A 1 g compass needle turns on the point of a hardened wire, 0.96 mm thick and 12.7 mm long, and this piece holds the wire upright in the middle of the case with its point 13.7 mm above the floor's upper face. From that face, the floor is 2 mm thick with a 3 mm reamed hole, recessed from below to 4.5 mm across and 0.45 mm deep; a 0.6 mm scale plate with a 3.05 mm hole lies on it and is centred by this piece; a moving frame passes between 1.1 and 1.7 mm up and comes within 3 mm of the axis; and a lifting ring, sloping 6°, must come to rest 5 mm up, the edge of its hole 1.05 mm from the axis on one side. A spring washer turns against the floor's underside and passes over part of the recess, so nothing may stand out of it. The shop needs 1,500 a year, and the underside sees drizzle.

All the diameters share one axis, so the post is turned from C360 brass bar in one chucking and parted off.

It is pressed in from below. At 3.025 mm it grips the 3 mm hole by 0.025 mm over the 1.55 mm left above the recess. The same diameter runs on through the scale plate and centres it. Above that it drops to 2.9 mm, which leaves 1.55 mm to the moving frame. A head, 4 mm across and 0.4 thick, sets the depth and lies just inside the recess.

The top is 5 mm above the floor, with a flat 2.5 mm across on which the lifting ring lands. A blind hole, 1 mm by 4 deep, takes the wire with 0.04 mm for adhesive. The wire could lean about 0.1 mm at its point in that gap, so it must be held true while the bond sets.

The part in FreeCAD (millimetres):

```python
"""Post, head down. Z = 0 is the foot of the case; the floor's upper face is at Z = 5."""

import FreeCAD as App
import Part
from FreeCAD import Vector

FOOT_H = 3
FLOOR_Z = 5
DIAL_T = 0.6
POST_D, POST_Z = 3, 10
POST_GRIP, POST_HEAD, POST_HOLE = 0.025, (4, 0.4), (1, 4)  # the head is sunk in the base

POST_SEAT_Z = FOOT_H + POST_HEAD[1] + 0.05
POST_OUTSIDE = [(POST_D / 2 - 0.25, POST_Z), (POST_D / 2 - 0.05, POST_Z - 0.2), (POST_D / 2 - 0.05, FLOOR_Z + DIAL_T + 0.3),
                ((POST_D + POST_GRIP) / 2, FLOOR_Z + DIAL_T), ((POST_D + POST_GRIP) / 2, POST_SEAT_Z), (POST_HEAD[0] / 2, POST_SEAT_Z),
                (POST_HEAD[0] / 2, POST_SEAT_Z - POST_HEAD[1])]

points = [(0, POST_Z), *POST_OUTSIDE, (0, POST_SEAT_Z - POST_HEAD[1]), (0, POST_Z)]
profile = Part.Face(Part.makePolygon([Vector(x, 0, z) for x, z in points]))
post = profile.revolve(Vector(0, 0, 0), Vector(0, 0, 1), 360)
hole = Part.makeCylinder(POST_HOLE[0] / 2, POST_HOLE[1], Vector(0, 0, POST_Z - POST_HOLE[1]))
post = post.cut(hole)

result = post
Part.show(result)
```
